- Datum: outer face of a steel cheek plate; depths count inward.
- The cheek is 12 mm thick, with a reamed 30 mm hole, and extends at least 45 mm from the hole's axis all round.
- Behind it a bronze bush of 30 mm bore lies between 12.5 and 38.5 mm deep. A closed wall follows at 42 mm.
- The pin joins the two: the front half of a vehicle pitches on a pair of such pins by ±25°. It must not turn in the cheek.
- Fitted and removed from outside only.
- Load: 22 kN across the bush from steering, and 45 kN in a rare blow, acting 25 mm deep.
- The bush needs fresh grease without dismantling, in mud and dust.
- Yearly need: four.

The closed wall rules out a through bolt, so this is a stub pin with a flange, put in from outside.

The journal is 30 mm across and 38 mm long. It covers all but the last 0.5 mm of the bush, and leaves 4 mm before the wall. At the cheek's inner face the rare blow bends it with 45 kN × 13 mm, or 220 MPa. That calls for 42CrMo4; the journal is hardened and ground for the bronze. The 12 mm cheek can't take this bending alone: the edge of its hole would be pressed with 1,300 MPa. So the bending runs on into the flange. In a sharp corner there the steering's load could start a crack, so the corner has a radius of 1.5 mm. The cheek's designer is asked for a 2 mm chamfer on the outer edge of the hole; without it the flange would ride on the radius and not lie flat. The chamfer leaves 10 mm of the hole to bear, on which the blow would press with 1,800 MPa instead of 1,300 without the flange's help, so the pin relies on its flange all the more.

The flange is 76 mm across and 6 mm thick. Three M8 screws on a 56 mm circle hold it to the cheek, so the pin can neither turn nor walk out. M8 × 16 screws reach 10 mm into the 12 mm plate.

A 5 mm bore runs through the middle from an M6 nipple thread. Grease fills the room behind the bush and pushes outward, taking the dirt with it.

CAD program (build123d, mm):

```python
"""Pitch pin. z = 0 on the cheek's outer face; z points outward, so depths are negative."""

import math
from build123d import *

KINGPIN_D = 30
PIN_HEAD = 6
GREASE_WAY = 5
NIPPLE_DEPTH = 8
CHEEK_T = 12
PITCH_PIN_PCD = 56
PITCH_PIN_FILLET = 1.5  # under the flange; a 2 mm chamfer on the cheek's hole clears it


def outline(points, plane=Plane.XY):
    """A face through the corners (u, v), or (u, v, radius) where one is rounded."""
    spots, turns = [Vector(p[0], p[1]) for p in points], []
    for k, p in enumerate(points):
        here, radius = spots[k], p[2] if len(p) > 2 else 0
        a, b = (spots[k - 1] - here).normalized(), (spots[(k + 1) % len(spots)] - here).normalized()
        half = math.acos(max(-1, min(1, a.dot(b)))) / 2
        leg = radius / math.tan(half) if radius else 0
        turns.append([here + a * leg, here + (a + b).normalized() * (radius / math.sin(half) - radius), here + b * leg] if radius else [here])
    edges = []
    for turn, following in zip(turns, turns[1:] + turns[:1]):
        edges += [Edge.make_three_point_arc(*turn)] if len(turn) == 3 else []
        edges += [Edge.make_line(turn[-1], following[0])] if (following[0] - turn[-1]).length > 1e-6 else []
    face = Face(Wire(edges))
    return plane * (face if face.normal_at().Z > 0 else -face)


def half_section(points):
    """The section of a turned piece through (r, z), (r, z, chamfer) or (r, z, radius, "round")."""
    spots, corners = [Vector(p[0], p[1]) for p in points], []
    for k, p in enumerate(points):
        near = (spots[k - 1], spots[(k + 1) % len(spots)]) if len(p) == 3 else ()
        corners += [tuple(spots[k] + (n - spots[k]).normalized() * p[2])[:2] for n in near] or [p[:3]]
    return outline(corners, Plane.XZ)


def bolt_circle(pcd, count, first=0):
    return [(pcd / 2 * math.cos(a), pcd / 2 * math.sin(a)) for a in (math.radians(first + 360 * k / count) for k in range(count))]


CUT, ROUND = Mode.SUBTRACT, "round"


def grease_way(top, end):
    """The section of a passage along z, tapped M6 at its top."""
    tapped_to = top + math.copysign(NIPPLE_DEPTH, end - top)
    return half_section([(0, top), (3, top), (3, tapped_to), (GREASE_WAY / 2, tapped_to), (GREASE_WAY / 2, end), (0, end)])


PITCH_PIN_SCREWS = bolt_circle(PITCH_PIN_PCD, 3, 90)

r = KINGPIN_D / 2 - 0.02
with BuildPart() as pin:
    revolve(half_section([(0, -CHEEK_T - 26), (r, -CHEEK_T - 26, 1), (r, 0, PITCH_PIN_FILLET, ROUND), (38, 0), (38, PIN_HEAD, 1), (0, PIN_HEAD)]), Axis.Z)
    with Locations(*PITCH_PIN_SCREWS):
        Hole(4.5)
    revolve(grease_way(PIN_HEAD, -CHEEK_T - 26), Axis.Z, mode=CUT)  # feeds the room behind the bush

result = pin.part
```
